- A stop that keeps pieces from wandering along plain steel wire of 2 mm diameter. Eight go into each toy, or 160,000 a year.
- Datum for each place: the face it guards.
- Beside each leg, on the crank pin and on the shoulder pin, it is set 0.3 mm from the wood, which has a running hole or slot 2.3 wide.
- Outside each arm it sits hard against the wood.
- On the axle it lies between the cart's side and a wheel, in a gap of 3.5 mm, and must leave some play.
- On the crank pin it circles, and must stay within 8 mm of the wire's centre.
- Load: side pushes up to the loaded toy's weight, 1.8 N.
- A child pushes it on by hand, and may pull it off and reuse it.

One ring for all eight places keeps the kit simple, so the tightest place sets its length: 2.5 mm in the 3.5 mm axle gap leaves 1 mm of play. At 5 mm across, its wider end has 1.35 mm of face on either side of a 2.3 mm hole or slot.

It holds by stretch alone. The bore is 1.9 mm on 2 mm wire, a stretch of about 5 percent, which soft LDPE takes again and again where a stiff plastic might crack. I estimate 17 N of grip against the 1.8 N needed; that is to be tested, since the plastic relaxes with time.

Moulding suits the number. The outside has 1 degree of draft and a rounded edge at the narrow end. Both ends of the bore have a 0.3 mm chamfer, so it starts on the wire either way round.

The model, in FreeCAD:

```python
"""Collar."""

import math
import FreeCAD as App
import Part
from FreeCAD import Vector

BORE_LEAD_IN = 0.3
TIGHT_BORE = 1.9
COLLAR_D, COLLAR_L = 5, 2.5
DRAFT = 1
TOP_FILLET = 0.3


def lean(height, draft=DRAFT):
    """How far a drafted wall leans over that height."""
    return height * math.tan(math.radians(draft))


bore_r = TIGHT_BORE / 2
draft_angle = math.radians(DRAFT)

# centre of the rounding between the drafted wall and the top
fillet_x = COLLAR_D / 2 - lean(COLLAR_L) - TOP_FILLET * (1 - math.sin(draft_angle)) / math.cos(draft_angle)
fillet_z = COLLAR_L - TOP_FILLET


def on_fillet(angle):
    """Point of the rounding at that angle from the x direction."""
    return Vector(fillet_x + TOP_FILLET * math.cos(angle), 0, fillet_z + TOP_FILLET * math.sin(angle))


wall_end = on_fillet(draft_angle)
fillet_mid = on_fillet((draft_angle + math.pi / 2) / 2)
top_start = Vector(fillet_x, 0, COLLAR_L)

outline = Part.makePolygon([
    top_start,
    Vector(bore_r + BORE_LEAD_IN, 0, COLLAR_L),
    Vector(bore_r, 0, COLLAR_L - BORE_LEAD_IN),
    Vector(bore_r, 0, BORE_LEAD_IN),
    Vector(bore_r + BORE_LEAD_IN, 0, 0),
    Vector(COLLAR_D / 2, 0, 0),
    wall_end,
])
rounding = Part.Arc(wall_end, fillet_mid, top_start).toShape()
section = Part.Face(Part.Wire(outline.Edges + [rounding]))
collar = section.revolve(Vector(0, 0, 0), Vector(0, 0, 1), 360)

result = collar
Part.show(result)
```
